The rotor of a small servo motor has a steel core 90 mm long, pressed on a 22.04 mm shaft seat and built from these sheets. Round it lie three rings of eight glued magnets, each 3 mm thick, 38 degrees wide and 29.8 mm long, with an inside radius of 17.3 mm about the shaft axis. Each ring is turned 5 degrees from the last. A thin wrap over the magnets runs 0.5 mm from the stator, so they must sit true and evenly spaced. The torque reaches 12 N m and the speed 3,000 rpm, and 4,000 cores are built a year.

The outside must run true to the bore, because any error eats into the 0.5 mm gap. A compound die cuts both in one stroke. I use 0.5 mm M400-50A, 180 leaves a core, in three packs of 60 so that each ring of magnets can be turned by its 5 degrees.

The bore is 22 mm, 0.04 tight on the shaft. The seats for the magnets have a 17.25 mm radius, which leaves 0.05 mm for glue. Between seat and bore there is 6.25 mm of iron. Half a magnet's inner face is 5.7 mm wide, so its flux has room to turn to the next pole.

Eight ribs, 1.8 mm wide and 0.8 high, space the magnets with about 0.15 mm of play on each side. They also back up the glue: at 12 N m each magnet pushes with 12 / 0.0173 / 24 = 29 N.

CAD program (build123d, mm):

```python
"""Rotor lamination."""

import math
from build123d import *

LEAF_T = 0.5
CORE_D = 34.5
CORE_SEAT_D = 22
POLES = 8
MAGNET_ARC = 38
MAGNET_RIB = (1.8, 0.8, 0.25)  # between the magnets: width, height, corner radius


def polar(r, degrees):
    return r * math.cos(math.radians(degrees)), r * math.sin(math.radians(degrees))


def turned(corners, degrees):
    c, s = polar(1, degrees)
    return [(x * c - y * s, x * s + y * c, *r) for x, y, *r in corners]


def outline(corners, plane=Plane.XY):
    """A closed sketch through (x, y) or (x, y, radius of that corner)."""
    points = [c[:2] for c in corners]
    clockwise = sum((b[0] - a[0]) * (b[1] + a[1]) for a, b in zip(points, points[1:] + points[:1])) > 0
    with BuildSketch(plane) as sketch:
        Polygon(*(points[::-1] if clockwise else points), align=None)
        for radius in sorted({c[2] for c in corners if len(c) > 2}):
            spots = [Vector(*c[:2]) for c in corners if c[2:] == (radius,)]
            fillet([v for v in sketch.vertices() if any((Vector(v) - s).length < 1e-5 for s in spots)], radius)
    return sketch.sketch


def rotor_corners():
    """Eight round seats for the magnets, the first about +x, and a rib after each."""
    (wide, high, corner), r = MAGNET_RIB, CORE_D / 2
    arc = MAGNET_ARC / 2 - 2
    off = 180 / POLES - arc
    root = (r - wide / 2 * math.sin(math.radians(off))) / math.cos(math.radians(off))
    rib = [(root, -wide / 2, corner), (r + high, -wide / 2, corner), (r + high, wide / 2, corner), (root, wide / 2, corner)]
    pole = [(r / math.cos(math.radians(arc)), 0, r), *turned(rib, 180 / POLES)]
    return [c for k in range(POLES) for c in turned(pole, 360 / POLES * k)]


with BuildPart() as part:
    extrude(outline(rotor_corners()), amount=LEAF_T)
    Hole(CORE_SEAT_D / 2)

result = part.part
```
